Two upright bronze tubes, 1.5 mm outside and 23.16 mm apart, belong to one leg frame of a walking robot and must be tied together low down. A second frame moves between them in the opposite phase, up to 4 mm each way fore and aft and up and down; its nearest block reaches 0.4 mm outboard of the line through the two tube axes. The tie has to pass outside that block and add very little mass, since it circles 12.4 times a second. A stall can send 4.2 N along it. Twenty a year, assembled by hand in a soldering jig.

A straight bar between the tubes would hit the other frame, so the tie runs along their outboard side. I bend it from 0.8 mm stainless wire, with its axis 1.175 mm outside the tube axes. Its inner face then clears the passing block by 0.37 mm.

Each end hooks half round its tube and runs back 1.6 mm on the inboard side. The hook locates itself in the jig and gives solder a long seam; a butt joint would have only the wire's end. The bend leaves 0.025 mm all round the tube for silver solder to flow into.

The offset costs some bending: 4.2 N x 1.175 mm = 4.9 N mm on a 0.8 mm wire is about 98 MPa, which stainless 304 carries even after soldering has softened it.

The part in FreeCAD (millimetres):

```python
"""Side rod. Hooked half round a guide tube at each end; the origin is on the front tube's axis, and +x is outboard."""

import FreeCAD as App
import Part
from FreeCAD import Vector

THIN_WIRE = 0.8  # the rod's wire
SOLDER_GAP = 0.05
MODULE = 0.3  # the finest hob
GEAR_WHEEL = (MODULE, 26, 0)  # module, teeth, profile shift; the gears that link the frame's cranks set the tubes' spacing
IDLER = (MODULE, 12, 0.3)


def centres(a, b):
    return a[0] * ((a[1] + b[1]) / 2 + a[2] + b[2])


STATION = 2 * centres(GEAR_WHEEL, IDLER)
TUBE_D = 1.5
HOOK_R = (TUBE_D + SOLDER_GAP + THIN_WIRE) / 2
HOOK_TAIL = 1.6

span = 2 * STATION
path = Part.Wire([
    Part.LineSegment(Vector(-HOOK_R, HOOK_TAIL, 0), Vector(-HOOK_R, 0, 0)).toShape(),
    Part.Arc(Vector(-HOOK_R, 0, 0), Vector(0, -HOOK_R, 0), Vector(HOOK_R, 0, 0)).toShape(),
    Part.LineSegment(Vector(HOOK_R, 0, 0), Vector(HOOK_R, span, 0)).toShape(),
    Part.Arc(Vector(HOOK_R, span, 0), Vector(0, span + HOOK_R, 0), Vector(-HOOK_R, span, 0)).toShape(),
    Part.LineSegment(Vector(-HOOK_R, span, 0), Vector(-HOOK_R, span - HOOK_TAIL, 0)).toShape(),
])
profile = Part.Wire([Part.makeCircle(THIN_WIRE / 2, Vector(-HOOK_R, HOOK_TAIL, 0), Vector(0, -1, 0))])
rod = path.makePipeShell([profile], True, False)

result = rod
Part.show(result)
```
